Crews reload a planting robot with straw mats wound into rolls. Each roll is pushed onto a hub by hand, and the hub turns with it on a fixed spindle. Please design that hub.

- Roll: 180 mm wide, 75 mm outside, 20 mm bore, 0.22 kg. The bore is rough straw, and the roll must not slip on the hub.
- Spindle: 8 mm, smooth, horizontal.
- Measured along the spindle from a retaining clip 12 mm across, the hub may run from 0 to 182.3 mm. There a felt washer, 16 mm across, presses on its end with 6 N.
- The felt's drag is about 25 N mm, and the new roll has to pass over the felt's end.

Air reaches 45 °C, in full sun. We need ten a year.

Ten a year of a long ribbed shape is work for a printer. I choose PETG, because PLA softens at about 60 °C, and a dark part in the sun can get there.

The core is a tube, 12.5 mm outside with an 8.5 mm bore, which runs freely on the spindle. Six ribs, 1.4 mm thick, reach 20.08 mm across over most of their length. That is only 0.04 mm a side over the roll's bore, less than a printer's scatter of 0.1 to 0.2 mm, and rough straw varies more, so with that alone the roll could sit loose and slip. The drag asks for 25 / 10 = 2.5 N at the ribs, while a full roll's weight of 2.2 N gives only about 0.9 N of friction, at a coefficient of 0.4. So the ribs rise to 21 mm across over the 30 mm next to the flange, 0.5 mm a side over the bore, with a 5 mm ramp leading up to them. There they bite into the straw at the end of the push; try the first one on a real roll. Ribs also take less plastic than a solid 20 mm core.

A flange, 30 × 2 mm, stops the roll. The remaining 180.3 mm is just longer than the mat. Over the last 8 mm the ribs taper to 16 mm, the felt's own size, so a new roll slides over the brake and centres itself.

It prints standing on the flange, which keeps the bore round and needs no support.

The model, in CadQuery:

```python
"""Side reel hub."""

import cadquery as cq

PROFILE = 20
WASHER_M8 = (8.4, 16, 1.6)
REAR_X = 280
SIDE_UPRIGHT_X = 55
ROLL_BORE = 20
SIDE_REEL = REAR_X - SIDE_UPRIGHT_X - PROFILE
CLIP_GROOVE = 0.75
CLIP_AT = 2
REEL_FLANGE, REEL_TUBE, REEL_BORE, REEL_RIBS, REEL_RIB, REEL_NOSE, REEL_GRIP = (30, 2), 12.5, 8.5, 6, 1.4, 8, 0.08
REEL_BITE = (21, 30, 5)  # the ribs' rise next to the flange, which grips the straw: across, length, ramp
FELT_D = 16
FELT_T = 2
SPRING_L = 12
HUB_AT, BRAKE_L = CLIP_AT + CLIP_GROOVE, FELT_T + SPRING_L + 2 * WASHER_M8[2]


def hub_length(reel):
    return reel - 2 * HUB_AT - BRAKE_L


reel = SIDE_REEL

length, r = hub_length(reel), (ROLL_BORE + REEL_GRIP) / 2
bite, bite_end = REEL_BITE[0] / 2, REEL_FLANGE[1] + REEL_BITE[1]

section = (
    cq.Sketch()
    .circle(REEL_TUBE / 2)
    .parray(bite / 2, 0, 360, REEL_RIBS)
    .rect(bite + 1, REEL_RIB)
    .reset()
    .clean()
)
envelope = (
    cq.Workplane("XZ")
    .polyline([
        (0, 0),
        (bite, 0),
        (bite, bite_end),
        (r, bite_end + REEL_BITE[2]),
        (r, length - REEL_NOSE),
        (FELT_D / 2, length),
        (0, length),
    ])
    .close()
    .revolve(360, (0, 0, 0), (0, 1, 0))
)
flange = cq.Workplane("XY").circle(REEL_FLANGE[0] / 2).extrude(REEL_FLANGE[1])

result = (
    cq.Workplane("XY")
    .placeSketch(section)
    .extrude(length)
    .intersect(envelope)
    .union(flange)
    .faces("<Z")
    .workplane(origin=(0, 0, 0))
    .hole(REEL_BORE)
)
```
